A low warehouse robot has a central channel for its electrics, between two upright steel walls whose inner faces are 176 mm apart. We need the part that ties these walls together across the channel, from the steel floor plate up to the top plate 126 mm above it. Power leads run lengthwise through the same place, spread up to 64 mm either side of the centreline and 35 to 70 mm above the floor plate; one more bundle, 15 mm thick, must hang 40 mm right of centre from an edge clip that grips 3 to 6 mm plate. In a turn the load's sideways thrust, 1 kN (1,200 kg at 0.8 m/s²), may reach the part's upper edge. The hall is unheated and sometimes damp, and 200 are needed a year.

The part has to be stiff across the channel and yet mostly open, so it is a flat frame: one plate with a large window. I laser-cut it from S355, which welds to the steel walls and floor, and powder coat it with them.

The plate fills the 176 x 126 mm opening, so all four edges can be welded or covered. It is 6 mm thick, the most that the edge clip grips.

The window is 140 x 90 mm with 6 mm corner radii. It starts 22 mm above the floor plate, below the lowest lead, and its level upper edge at 112 mm carries the clip.

That leaves an 18 mm leg on each side and a 14 mm bar on top. With 1 kN at the top, each leg sees about 500 N × 45 mm = 22.5 N m and hands it on to the bar at the corner. The bar is the weaker of the two: its section modulus is 6 × 14² / 6 = 196 mm³, so the stress is about 115 MPa.

CAD program (build123d, mm):

```python
"""Middle bridge. Heights (z) count from the ground, 39 mm below the floor plate's upper face."""

from build123d import *

HEIGHT = 170
BELLY_Z = 35
BASE_T = 4
PLATE_T = 5
HEAVY_T = 6
FLOOR_Z, ROOF_Z = BELLY_Z + BASE_T, HEIGHT - PLATE_T
SPINE_X = 88
BRIDGE_SLOT = (177, 135, 158, 32)
TIE_SLOT = (9, 6)
TIE_BRIDGE = 8
CLIP_Z = BRIDGE_SLOT[1] + BRIDGE_SLOT[3] / 2
CUT = Mode.SUBTRACT


def outline(points, plane=Plane.XY, radius=0):
    """A polygon on a plane; a point's third number rounds that corner."""
    with BuildSketch(plane) as shape:
        with BuildLine():
            Polyline([p[:2] for p in points], close=True)
        make_face()
        for p in points:
            if r := p[2] if len(p) > 2 else radius:
                fillet(shape.vertices().sort_by_distance((*p[:2], 0))[0], r)
    return shape.sketch


TAB_L = 30


def wall(plane, t, points, windows=(), ties=(), tabs=()):
    """An upright plate about its middle plane, with windows, pairs of slots for cable ties, and tabs that locate it in the base plate."""
    with BuildSketch(plane) as flat:
        add(outline(points))
        for u in tabs:
            with Locations((u, FLOOR_Z)):
                Rectangle(TAB_L, 2 * BASE_T - 1)
        for u, z, w, h in windows:
            with Locations((u, z)):
                Circle(w / 2, mode=CUT) if w == h else RectangleRounded(w, h, 6, mode=CUT)
        for u, z in ties:
            with Locations((u, z)), GridLocations(0, TIE_BRIDGE + TIE_SLOT[1], 1, 2):
                SlotOverall(*TIE_SLOT, mode=CUT)
    extrude(flat.sketch, t / 2, both=True)


def panel(u0, u1, top=ROOF_Z):
    return [(u0, FLOOR_Z), (u1, FLOOR_Z), (u1, top), (u0, top)]


with BuildPart() as plate:
    wall(Plane.XZ, HEAVY_T, panel(-SPINE_X, SPINE_X), [(0, CLIP_Z - 45, 140, 90)])

result = plate.part
```
